On the cam shaft, this wheel carries the two pieces that turn the knotter's hook and then lock it. Angles run anticlockwise from the toothed sector's middle, seen from the side away from the hook.

On the hook side:
- Toothed sector, 52 to 69.5 mm radius, 80° long. At 64 mm radius it has M3 screws at 0° and ±32°, and 3 mm pins at ±16°.
- Lock rim, 36 to 51.5 mm radius. Its M4 threads lie at 41 mm radius, at 60°, 140°, 220° and 300°, and open toward the wheel.

The shaft is 17 mm, with a 5 × 5 × 18 mm key at 205°. Spacers clamp the wheel over a length of 25 mm.

The rim passes a lock shoe at 0.25 mm, so it must run true. If the hook jams, the motor stalls with 26 N m at the shaft, or 480 N at the teeth's 54 mm radius.

A fixed rod passes 77 mm from the axis. Grease and some grit; 300 a year.

Sector and rim take the wear and can be hardened, so the wheel only has to carry them true. It is turned from C45: hub side and bore first, then the face and the outer edge.

The disc is 139 mm across, to back the sector fully, and clears the rod by 7.5 mm. At 10 mm thick it gives the M3 screws 9 mm of thread. Two press-fit holes hold the sector's pins, which take the tooth force off the screws. The rim's M4 screws pass through 4.5 mm holes from the hub side, so no heads stand in the rim's running face.

The hub is 36 mm across and 25 mm long, enough for the 18 mm key. At stall, 26 N m / 0.0085 m puts 3.1 kN on it. Over 26 mm² that is about 118 MPa, well within C45. The keyway is broached at 205° from the sector's middle, which fixes when the hook turns.

Where hub meets disc there is a 3 mm radius. The wheel is blackened.

CAD program (OpenSCAD, mm):

```openscad
// Drive wheel.

$fn = 240;
eps = 0.01;

function polar(radius, angle, about = [0, 0]) = about + radius * [cos(angle), sin(angle)];
function heading(way) = atan2(way.y, way.x);
function corner_angle(a, b, opposite) = acos((a * a + b * b - opposite * opposite) / (2 * a * b));

PRESS = 0.02;
LEAD_IN = 0.5;
CLEAR_4 = 4.5;
KEY_17 = [5, 3, 2.3];  // DIN 6885: width, depth in shaft, in hub
NEEDLE = [-43, 440];
MOTOR = [39, 158];  // the motor's axis; only its height, 158, is used here
WORM_CENTRES = 40;
MAIN = [75, MOTOR.y - WORM_CENTRES];
CRANK_R = 40;
ROCKER_R = 50;
LONG_ROD_L = 342;
SHAFT_SPAN = norm(MAIN - NEEDLE);
ROCKER_REST = heading(MAIN - NEEDLE) + corner_angle(SHAFT_SPAN, ROCKER_R, LONG_ROD_L - CRANK_R);
ROCKER_PIN = polar(ROCKER_R, ROCKER_REST, NEEDLE);
CRANK_REST = heading(MAIN - ROCKER_PIN);
CAM_KEY = CRANK_REST + 180;
HOOK_TIME = 190;
WHEEL_R = 69.5;
WHEEL_T = 10;
WHEEL_HUB_L = 25;
WHEEL_BORE = 17;
HUB_R = 18;
EDGE_R = 0.5;
HUB_FILLET = 3;
HUB_EDGE_R = 1;
SECTOR_SCREWS = [for (a = [-32, 0, 32]) polar(64, a)];
SECTOR_PINS = [for (a = [-16, 16]) polar(64, a)];
RIM_SCREWS = [for (a = [60, 140, 220, 300]) polar(41, a)];
WHEEL_REST = 90 - HOOK_TIME;

function arc(centre, r, from, to, steps = 16) =
    [for (i = [0 : steps]) polar(r, from + (to - from) * i / steps, centre)];

module wheel_blank() {
    rotate_extrude()
        polygon(concat(
            [[0, 0]],
            arc([WHEEL_R - EDGE_R, EDGE_R], EDGE_R, -90, 0),
            arc([WHEEL_R - EDGE_R, WHEEL_T - EDGE_R], EDGE_R, 0, 90),
            arc([HUB_R + HUB_FILLET, WHEEL_T + HUB_FILLET], HUB_FILLET, 270, 180),
            arc([HUB_R - HUB_EDGE_R, WHEEL_HUB_L - HUB_EDGE_R], HUB_EDGE_R, 0, 90),
            [[0, WHEEL_HUB_L]]
        ));
}

module bore(d, z0, z1, places = [[0, 0]]) {
    for (p = places)
        translate([p.x, p.y, z0 - eps])
            cylinder(d = d, h = z1 - z0 + 2 * eps);
}

module lead_in(d) {
    translate([0, 0, -eps])
        cylinder(r1 = d / 2 + LEAD_IN + eps, r2 = d / 2 - LEAD_IN, h = 2 * LEAD_IN + eps);
}

module fitted_bore(d, z0, z1) {
    bore(d, z0, z1);
    translate([0, 0, z0]) lead_in(d);
    translate([0, 0, z1]) mirror([0, 0, 1]) lead_in(d);
}

module hub_keyway(d, key, z0, z1, angle = 0) {
    width = key[0];
    depth = key[2];
    rotate([0, 0, angle])
        translate([0, -width / 2, z0 - eps])
            cube([d / 2 + depth, width, z1 - z0 + 2 * eps]);
}

module keyed_bore(d, key, z0, z1, angle = 0) {
    fitted_bore(d, z0, z1);
    hub_keyway(d, key, z0, z1, angle);
}

difference() {
    wheel_blank();
    keyed_bore(WHEEL_BORE, KEY_17, 0, WHEEL_HUB_L, CAM_KEY - WHEEL_REST);
    bore(3, 0, WHEEL_T, SECTOR_SCREWS);
    bore(3 - PRESS, 0, WHEEL_T, SECTOR_PINS);
    bore(CLEAR_4, 0, WHEEL_T, RIM_SCREWS);
}
```
